This beam joins both rear wheels to the mower's plastic chassis. Its datum is the point on the axle's line midway between the wheels: x along the axle, y to the tail, z up.

Each wheel has a fixed stub, 12 mm in diameter, which ends at x = ±76 and has a flat on its underside, 5 mm below its axis. A separate cap, 30 mm long and centred at x = ±97, presses on that flat with a land 0.3 mm high, drawn up by four M4 screws at ±7.5 by ±10.3 mm from its middle. The wheel's mid-plane is at x = ±169, and its turning hub begins at x = ±120. A 5 mm motor cable must reach each stub's inner end from below, near x = ±30.

The chassis offers four screw bosses for 4.2 mm screws, facing down at (±32, ±21), z = -1. Its notch is 31 mm wide and ends at z = 14.6.

Worst loads: 206 N upward on one wheel, and 6 N m of drive torque at each. Mud and water. 60,000 a year.

With 206 N on one wheel, 137 mm outside the chassis screws, the beam must carry 28 N m. A die casting in A380 gives a stiff section, the stub seats and the ears in one piece. It is a channel 29 mm wide and 19 high with 3 mm walls, open below. That works out at about 61 MPa in bending. The wheel's 6 N m also twists the open channel: with 53 mm of wall around the section, that is 3 x 6000 / (53 x 3²) = 38 MPa of shear. Together they equal about 90 MPa, against a yield of about 160 MPa.

The open side lets the die draw straight, and the motor cables lie in the channel. Each stub seats in a round saddle. The beam's underside is level with the stub's flat, so the cap's land squeezes the stub before the cap touches the beam. Eight bosses are tapped M4, 10 mm deep.

Four ears, 14 mm wide and 4 thick, meet the chassis. The pair near the loaded wheel takes 206 x 201 / 64 = 650 N, which bends each ear to about 57 MPa. The wheel's 6 N m can add 6 / 0.042 = 143 N to one of them, which makes 82 MPa. Paint protects the casting from mud and water.

CAD program (CadQuery, mm):

```python
"""Rear axle."""

import math
import cadquery as cq

SIDES = (1, -1)
BEAM_END, BEAM_W, BEAM_TOP, BEAM_WALL = 117, 14.5, 14, 3
STUB_D = 12
STUB_FLAT = 5
CAP_X = 97
CAP_L = 30
CAP_THREAD = 10
CAP_HOLES = [(x, y) for x in (-7.5, 7.5) for y in (-10.3, 10.3)]
REAR_EARS = [(x, y) for x in (-32, 32) for y in (-21, 21)]


def tan(degrees):
    return math.tan(math.radians(degrees))


def both(half):
    """A whole outline from the half whose first coordinates are positive."""
    return [*half, *((-x, y) for x, y in reversed(half))]


def inset(points, by):
    """The corners of a counterclockwise outline whose sides have moved inward."""
    at = [cq.Vector(x, y, 0) for x, y in points]
    out = []
    for k, p in enumerate(at):
        u, v = (p - at[k - 1]).normalized(), (at[(k + 1) % len(at)] - p).normalized()
        corner = p + cq.Vector(0, 0, 1).cross(u + v) * (by / (1 + u.dot(v)))
        out.append((corner.x, corner.y))
    return out


def outline(points, radius):
    """A closed outline, rounded at all corners but the lowest."""
    return cq.Sketch().polygon([*points, points[0]]).vertices("not <Y").fillet(radius)


def beam_section(wall):
    """Across an axle beam, as (y, z) about the axle's line; the channel is open below."""
    points = both([(BEAM_W, -STUB_FLAT), (BEAM_W - 0.4, 6), (7.5, BEAM_TOP)])
    inner = [(y, z - 2 * wall if k in (0, 5) else z) for k, (y, z) in enumerate(inset(points, wall))]
    return outline(inner, max(3 - wall, 0.8))


def cap_screws():
    return [(s * CAP_X + x, y) for s in SIDES for x, y in CAP_HOLES]


def axle_beam():
    """The channel, with saddles for the stubs and bosses for the caps' screws."""
    ends = cq.Workplane("XY", origin=(0, 0, -STUB_FLAT)).rect(2 * BEAM_END, 40).extrude(20 + STUB_FLAT, taper=1)
    beam = cq.Workplane("YZ").placeSketch(beam_section(0)).extrude(BEAM_END + 1, both=True).intersect(ends)

    channel_ends = (
        cq.Workplane("XY", origin=(0, 0, -STUB_FLAT - 1))
        .rect(2 * BEAM_END - 9, 40)
        .extrude(21 + STUB_FLAT, taper=3)
    )
    channel = cq.Workplane("YZ").placeSketch(beam_section(BEAM_WALL)).extrude(BEAM_END, both=True)
    beam = beam.cut(channel.intersect(channel_ends))

    height = BEAM_TOP + STUB_FLAT
    top = cq.Workplane("XY", origin=(0, 0, BEAM_TOP))
    ribs = (
        top.pushPoints([(s * (CAP_X - CAP_L / 2 + 3), 0) for s in SIDES])
        .rect(4.5, 26)
        .extrude(-height, taper=2)
    )
    bosses = top.pushPoints(cap_screws()).circle(7.2 / 2 + height * tan(2)).extrude(-height, taper=2)
    within = cq.Workplane("YZ").placeSketch(beam_section(1)).extrude(BEAM_END, both=True)
    beam = beam.union(ribs.union(bosses).intersect(within))

    saddle = both([(STUB_D / 2 + 0.35, -STUB_FLAT - 1), (STUB_D / 2, STUB_D / 2)])
    seat = (
        cq.Workplane("YZ", origin=(CAP_X - CAP_L, 0, 0))
        .placeSketch(outline(saddle, STUB_D / 2 - 0.05))
        .extrude(BEAM_END + 1 - CAP_X + CAP_L)
    )
    recess = (
        cq.Workplane("XY", origin=(CAP_X, 0, BEAM_TOP + 1))
        .placeSketch(cq.Sketch().rect(22, 7).vertices().fillet(2))
        .extrude(-2, taper=15)
    )
    for tool in (seat, recess):
        beam = beam.cut(tool).cut(tool.mirror("YZ"))
    return beam


axle = axle_beam()
base = cq.Workplane("XY", origin=(0, 0, -STUB_FLAT))

ear = base.placeSketch(cq.Sketch().rect(14, 15).vertices().fillet(4)).extrude(STUB_FLAT - 1, taper=3)
for x, y in REAR_EARS:
    axle = axle.union(ear.translate((x, math.copysign(19.5, y), 0)))

ear_holes = (
    base.pushPoints(REAR_EARS)
    .circle(4.6 / 2 + (STUB_FLAT - 1) * tan(4))
    .extrude(STUB_FLAT - 1, taper=4)
)
screw_holes = base.pushPoints(cap_screws()).circle(4 / 2).extrude(CAP_THREAD)
axle = axle.cut(ear_holes).cut(screw_holes)

result = axle
```
